A switchgear tank of up to 180 kg stands on two feet, bolted to a pair of cross-arms. This is the right foot; the left one is its mirror image.

Datum: the tank's middle in plan, and the top of the cross-arms.

- The tank's floor is 3 mm stainless sheet, 478 mm square, with its underside 70 mm up.
- M16 bolts stand 166 mm to the right, one 270 mm in front of the middle and one 130 mm behind it. Allow 1 mm of error across.
- Three cross ties butt against the foot's inner side, 140 mm to the right.
- The tank is pumped empty before it is filled, so 0.1 MPa presses the floor upward. The foot must stiffen the floor from front wall to rear wall.
- Outdoors, -40 to +40 °C, no upkeep.
- 3,000 a year.

The foot is both a stand and a beam under the floor, so I make it a channel 70 mm high from 4 mm stainless 304, which welds to the tank and needs no paint. It is laser-cut and bent twice with a 4 mm inside radius.

Both flanges point outward. The web's flat back then meets the ties, and a spanner reaches the bolts from the side. The sole is 44 mm wide, with 20 x 18 mm slots running across; the top flange is 32 mm.

The sole ends 25 mm beyond each bolt. The floor needs support further back, so the web and top flange run on to the rear wall, 239 mm behind the middle. There the web tapers to 25 mm high, which saves metal where the beam's load runs out. The whole piece is 534 mm long.

CAD program (build123d, mm):

```python
"""Foot. It stiffens the floor from wall to wall: behind its sole the web tapers on to the rear wall.

The origin lies on top of the cross-arms at the web's back, midway between the bolts: 140 to the right of the tank's middle and 70 in front of it.
"""

import math
from build123d import *

def polar(radius, angle, centre=(0, 0)):
    return (centre[0] + radius * math.cos(math.radians(angle)), centre[1] + radius * math.sin(math.radians(angle)))


def heading(a, b):
    return math.degrees(math.atan2(b[1] - a[1], b[0] - a[0]))


SIDES = (-1, 1)
EDGE_BREAK = 0.25  # brushed onto the cut edges of sheet that is too large to tumble
TANK_HALF = 239
FLOOR_Z = 70
FOOT_WEB_X = 140
FOOT_WIDE = 44
FOOT_TOP_WIDE = 32
FOOT_T = 4
FOOT_SLOT_X = 166
FOOT_SLOT_Y = -270
FOOT_PITCH = 400
FOOT_END = 25
FOOT_TAIL = 25  # height of its web under the rear wall
FOOT_SLOT = (20, 18)


def outline(*corners, mode=Mode.ADD):
    """A polygon in the open sketch; a corner (x, y, r) is rounded to r."""
    points, path = [Vector(c[0], c[1]) for c in corners], []
    for k, corner in enumerate(corners):
        here = points[k]
        if len(corner) < 3 or not corner[2]:
            path.append([here])
            continue
        back, on = (points[k - 1] - here).normalized(), (points[(k + 1) % len(points)] - here).normalized()
        half = math.radians(back.get_angle(on)) / 2
        leg, sag = corner[2] / math.tan(half), corner[2] / math.sin(half) - corner[2]
        path.append([here + back * leg, here + (back + on).normalized() * sag, here + on * leg])
    edges = []
    for run, following in zip(path, path[1:] + path[:1]):
        if len(run) == 3:
            edges.append(Edge.make_three_point_arc(*run))
        if (following[0] - run[-1]).length > 1e-6:
            edges.append(Edge.make_line(run[-1], following[0]))
    add(Face(Wire(edges)), mode=mode)


def bent_strip(line, thickness, radius):
    """The section of a strip bent along its middle line, in the open sketch."""
    left, right = [], []
    for k, point in enumerate(line):
        before = heading(line[k - 1], point) if k else heading(point, line[1])
        turn = (heading(point, line[k + 1]) - before + 180) % 360 - 180 if k < len(line) - 1 else 0
        reach = thickness / 2 / math.cos(math.radians(turn / 2))
        left.append((*polar(reach, before + turn / 2 + 90, point), turn and radius + thickness * (turn < 0)))
        right.append((*polar(reach, before + turn / 2 - 90, point), turn and radius + thickness * (turn > 0)))
    outline(*right, *reversed(left))


def break_edges(part, size):
    """Chamfers the square-cut edges of the open part, but for those of round holes; a size of 0 leaves them as cut."""
    normals = {}
    for face in part.faces():
        for edge in face.edges():
            normals.setdefault(edge, []).append(face.normal_at(edge @ 0.5))
    if size:
        chamfer([edge for edge, ways in normals.items() if not edge.is_closed and abs(ways[0].dot(ways[-1])) < 0.1], size)


edge = EDGE_BREAK

half, end, tail = FOOT_T / 2, FOOT_PITCH / 2 + FOOT_END, TANK_HALF - FOOT_SLOT_Y - FOOT_PITCH / 2
with BuildPart() as part:
    with BuildSketch(Plane.XZ):
        bent_strip([(FOOT_WIDE, half), (half, half), (half, FLOOR_Z - half), (FOOT_TOP_WIDE, FLOOR_Z - half)], FOOT_T, FOOT_T)
    extrude(amount=tail, both=True)
    with BuildSketch(Plane.YZ):
        outline((-end, 0), (end, 0), (end, 3 * FOOT_T), (tail, FLOOR_Z - FOOT_TAIL), (tail, FLOOR_Z), (-end, FLOOR_Z))
    extrude(amount=FOOT_WIDE, mode=Mode.INTERSECT)
    with BuildSketch(), Locations(*[(FOOT_SLOT_X - FOOT_WEB_X, s * FOOT_PITCH / 2) for s in SIDES]):
        SlotOverall(*FOOT_SLOT)  # for M16
    extrude(amount=FOOT_T, mode=Mode.SUBTRACT)
    break_edges(part, edge)

result = part.part
```
